The upper arm of a humanoid is a flat metal blade with two drives on its inner side. Its left arm needs a cover over the cables and the upper drive. Coordinates in mm from the shoulder: x rearward, y up, z outward.

- Blade: inner face at z = 30, with holes for M3 countersunk screws from outside at (4, -142) and (20, -180); the blade is 3 thick there.
- Upper drive: upright cylinder of radius 29 round x = 9, z = 0, from y = -70 to -130. Its sockets open to the rear, from y = -119 down.
- Elbow drive: cylinder of radius 29 along z, at (0, -240). It stays uncovered.
- Forearm: folds forward and up round the elbow drive, until its nearest edge is at (-13, -201).
- The robot's padded trunk begins at z = -38.
- A four-core cable comes down behind the arm, enters near y = -124, and must be held just above that point.
- The cover comes off for service many times.
- Knocks and splash. Quantity: 100 a year.

The cover has to pass between a drive at z = -29 and the trunk at -38, so it needs a thin wall and a close shape. I print it in PA12 with a 1.8 mm wall, which puts its back at z = -32. At 100 a year a mould for this hand alone would not pay.

It is a channel with rounded corners, open toward the blade and at the top, and it narrows toward the elbow. Its lower end is cut to a radius of 29.6 mm, which leaves 0.6 mm round the elbow drive.

Two columns, 8 mm thick, rise from the back to the blade at the screw positions. They carry M3 heat-set inserts, because threads cut in nylon would wear with repeated service.

A 30 × 20 mm window in the rear side lets the cable in. Above it, two slots leave a 4 mm bar, round which a cable tie holds the cable.

Left open, the window would let splash straight onto the drive's sockets. So a rubber flap, 40 × 30 × 1 mm, is stuck over it from outside, with 5 mm of bond all round. It has a level slit of 26 mm, whose lips give way to the plug and a fingertip and close round the cable.

The cover is still not tight: the front rim passes the blade's edge with a gap of up to 3.5 mm, and at the open top the corners stand up to 4.6 mm off the round drive. Because some water trickles in there, the plugs of both drives are filled with silicone grease, and I ask the drives' designer to coat their boards with 0.05 mm of acrylic varnish, everywhere but in the sockets.

CAD program (FreeCAD, mm):

```python
"""Left arm cover."""

import math

import FreeCAD as App
import Part
from FreeCAD import Vector

TWIST_X = 9  # twist axis behind the line from shoulder to elbow
UPPER_ARM = 240
ARM_R = 29
LUG_IN = 30
ARM_COVER = [(67, -23, 41, -32, 60, 4, 30), (100, -23, 41, -32, 60, 4, 30), (132, -23, 41, -32, 60, 4, 30), (170, -17, 37, -31, 60, 4, 30),
             (205, -11, 33, -30, 60, 5, 30), (236, -10, 30, -30, 60, 6, 30)]
ARM_COVER_SCREWS = [(4, -142), (20, -180)]
COVER_TIE = (-104, 16)  # y and z of a bar between two slots in the cover's rear side, for a cable tie


def box(x0, x1, y0, y1, z0, z1):
    return Part.makeBox(x1 - x0, y1 - y0, z1 - z0, Vector(x0, y0, z0))


def spline(points, start, end):
    """A cubic curve through points at parameters 0, 1, 2..., with the given derivatives at its ends."""
    last = len(points) - 1
    # second derivatives at the points, from a tridiagonal system
    right = [(points[1] - points[0] - start) * 6]
    right += [(points[i + 1] - points[i] * 2 + points[i - 1]) * 6 for i in range(1, last)]
    right.append((end - points[last] + points[last - 1]) * 6)
    diagonal = [2.0] + [4.0] * (last - 1) + [2.0]
    for i in range(1, last + 1):
        factor = 1 / diagonal[i - 1]
        diagonal[i] -= factor
        right[i] = right[i] - right[i - 1] * factor
    bends = list(right)
    bends[last] = right[last] * (1 / diagonal[last])
    for i in range(last - 1, -1, -1):
        bends[i] = (right[i] - bends[i + 1]) * (1 / diagonal[i])
    poles = [points[0], points[0] + start * (1 / 3)]
    poles += [points[i] - bends[i] * (1 / 6) for i in range(1, last)]
    poles += [points[last] - end * (1 / 3), points[last]]
    curve = Part.BSplineCurve()
    curve.buildFromPolesMultsKnots(poles, [4] + [1] * (last - 1) + [4], [float(i) for i in range(last + 1)], False, 3)
    return curve.toShape()


def section(x, y0, y1, z0, z1, n, mid):
    """The lower half of the outline across X at x: y0 to y1 wide at height mid, down to z0. n: 2 an ellipse, 3 full, 6 nearly square."""
    y, half, high = (y0 + y1) / 2, (y1 - y0) / 2, z0 - mid
    turns = [k * math.pi / 400 for k in range(401)]
    rise = [abs(math.sin(t)) ** (2 / n) if 0 < k < 400 else 0 for k, t in enumerate(turns)]
    fine = [Vector(x, y + half * math.copysign(abs(math.cos(t)) ** (2 / n), math.cos(t)), mid + high * r) for t, r in zip(turns, rise)]
    run = [0.0]
    for a, b in zip(fine, fine[1:]):
        run.append(run[-1] + (b - a).Length)
    points, i = [fine[0]], 0
    for k in range(1, 12):
        s = run[-1] * k / 12
        while run[i + 1] <= s:
            i += 1
        points.append(fine[i] + (fine[i + 1] - fine[i]) * ((s - run[i]) / (run[i + 1] - run[i])))
    points.append(fine[-1])
    curve = spline(points, Vector(0, 0, -run[-1] / 12), Vector(0, 0, run[-1] / 12))
    return Part.Wire([curve, Part.LineSegment(fine[-1], fine[0]).toShape()])


def even(rows):
    """Rows at even steps, on curves that pass through the given ones and never overshoot them: a loft through uneven sections bulges."""
    steps = [math.hypot(b[0] - a[0], max(abs(v - u) for u, v in zip(a[1:5], b[1:5]))) for a, b in zip(rows, rows[1:])]
    rates = [[(v - u) / h for u, v in zip(a, b)] for a, b, h in zip(rows, rows[1:], steps)]
    slopes = [rates[0], *([2 * p * q / (p + q) if p * q > 0 else 0 for p, q in zip(a, b)] for a, b in zip(rates, rates[1:])), rates[-1]]
    out, count = [], min(max(round(sum(steps) / 15), 20), 40)
    for i in range(count):
        s, k = i * sum(steps) / (count - 1), 0
        while k < len(steps) - 1 and s > steps[k]:
            s, k = s - steps[k], k + 1
        t, h = s / steps[k], steps[k]
        out.append([(1 + 2 * t) * (1 - t) ** 2 * a + t * (1 - t) ** 2 * h * p + t * t * (3 - 2 * t) * b + t * t * (t - 1) * h * q
                    for a, b, p, q in zip(rows[k], rows[k + 1], slopes[k], slopes[k + 1])])
    return out


def body(rows, wall=0.0, past=1.0):
    """The lower half of a smooth solid through rows (x, y0, y1, z0, z1, n, mid), with X laid along -Y.
    With wall: the room inside, which runs past the open ends and reaches 1 past mid, so that a half shell is the one less the other."""
    if wall:
        room = []
        for k, r in enumerate(rows):
            a, b = rows[max(k - 1, 0)], rows[min(k + 1, len(rows) - 1)]
            sides = [r[i] + wall * math.hypot(1, (b[i] - a[i]) / (b[0] - a[0])) * (1 if i % 2 else -1) for i in range(1, 5)]
            room.append((r[0], *sides, r[5], r[6] + 1))
        room[0] = (room[0][0] - past, *room[0][1:])
        room[-1] = (room[-1][0] + past, *room[-1][1:])
        rows = room
    loft = Part.makeLoft([section(*r) for r in even(rows)], True, False, False, 8)
    return loft.rotated(Vector(0, 0, 0), Vector(0, 0, 1), -90)


cover = body(ARM_COVER)
room = body(ARM_COVER, 1.8)
for x, y in ARM_COVER_SCREWS:
    room = room.cut(Part.makeCylinder(4, 80, Vector(x, y, -40)))
cover = cover.cut(room)
for x, y in ARM_COVER_SCREWS:
    cover = cover.cut(Part.makeCylinder(2, 8, Vector(x, y, LUG_IN - 8)))  # heat-set inserts M3
cover = cover.cut(Part.makeCylinder(ARM_R + 0.6, 80, Vector(0, -UPPER_ARM, -40)))
cover = cover.cut(box(-40, 50, -UPPER_ARM, 10 - UPPER_ARM, -40, 40))
harness = box(TWIST_X + 20, 50, -134, -114, -15, 15)
harness = harness.makeFillet(4, [e for e in harness.Edges if e.BoundBox.XLength > 20.5 and e.BoundBox.YLength < 1 and e.BoundBox.ZLength < 1])
cover = cover.cut(harness)  # way of the harness, under a slit rubber flap 40 x 30 x 1
for way in (-1, 1):
    y, z = COVER_TIE[0], COVER_TIE[1] + 3 * way
    cover = cover.cut(box(TWIST_X + 20, 50, y - 2, y + 2, z - 1, z + 1))

result = cover
Part.show(result)
```
